We need the inner track for a recirculating row of 4 mm balls in a slider's carriage. The carriage is aluminium, 80 mm long, with a groove 7.98 mm wide. Take the line of the balls' centres as datum: the groove's floor lies 3.9 mm behind it, and the opposite track's face 0.4 mm in front of it. Plastic caps close both ends of the groove and feed balls in and out, one every 4.16 mm, at up to 270 mm/s.

The row must carry 684 N up or down, and sideways load as well, with no play. Grease is present, and dust is mostly kept out. Each carriage has two, so make it 4,000 a year.

Load comes from above, below and the side on a single row, so the track is a gothic arch that touches each ball on two flanks at 45°. About 17 balls share 684 N, which makes 684 / (17 x 0.707) = 57 N a contact. That calls for hardened bearing steel: 100Cr6, milled, hardened, then ground on back, edges and track. The flanks' radius is 2.08 mm, 0.52 of the ball, for a close fit without much rubbing.

The rail is 8 mm wide, 0.02 more than its groove, and is pressed in. At 3.5 mm thick it keeps 0.8 mm from the opposite rail. A relief slot along the bottom gives the wheel its run-out and the grease a way; 1.55 mm of steel stays behind it.

Balls must take up load gradually, so the track opens by 0.02 mm over the last 6 mm and flares at the mouth. The length is 79.5 mm, so the unground ends stay clear of the caps.

The part in CadQuery (millimetres):

```python
"""Carriage rail."""

import math
import cadquery as cq

BALL_D = 4
PRELOAD = 0.002  # on a ball's diameter
RAIL_THICK = 3.5
RAIL_WIDTH = 8
RAIL_GAP = 0.8
RAIL_EDGE_R = 0.5
CARRIAGE_RAIL_END_GAP = 0.25
ARCH_R, CONTACT_ANGLE = 0.52 * BALL_D, 45
ARCH_OFF = ARCH_R - (BALL_D - PRELOAD) / 2  # from the ball's centre to that of each flank
MOUTH_EASE, MOUTH_LENGTH, CROWN_EASE, CROWN_LENGTH = 0.3, 1.5, 0.02, 6  # a ball finds the track, and takes its load, by degrees
TRACK_RELIEF_D, TRACK_RELIEF_AT = 1.5, 1.6  # run-out for the wheel and way for the grease, from the ball's centre
CARRIAGE_LENGTH = 80
CARRIAGE_RAIL_LENGTH = CARRIAGE_LENGTH - 2 * CARRIAGE_RAIL_END_GAP


def polar(radius, angle):
    return radius * math.cos(math.radians(angle)), radius * math.sin(math.radians(angle))


def turned(corners):
    """A solid of revolution about z through corners (radius, z)."""
    return cq.Workplane("XZ").polyline(corners).close().revolve(360, (0, 0), (0, 1))


def track_room(length):
    """The gothic arch: what the rounds of its two flanks have in common. Each widens toward the ends, by a crown and a mouth."""
    ends = [(ARCH_R + MOUTH_EASE, 0), (ARCH_R + CROWN_EASE, MOUTH_LENGTH), (ARCH_R, CROWN_LENGTH)]
    flank = turned([(0, 0), *ends, *[(r, length - z) for r, z in reversed(ends)], (0, length)])
    left, right = (flank.translate((*polar(-ARCH_OFF, s * CONTACT_ANGLE), 0)) for s in (1, -1))
    return left.intersect(right)


length = CARRIAGE_RAIL_LENGTH

relief = (
    cq.Workplane("XY")
    .center(TRACK_RELIEF_AT / 2, 0)
    .slot2D(TRACK_RELIEF_AT + TRACK_RELIEF_D, TRACK_RELIEF_D)
    .extrude(length)
)

result = (
    cq.Workplane("XY")
    .center((RAIL_GAP + RAIL_THICK) / 2, 0)
    .rect(RAIL_THICK, RAIL_WIDTH)
    .extrude(length)
    .edges("|Z")
    .fillet(RAIL_EDGE_R)
    .cut(relief)
    .cut(track_room(length))
)
```
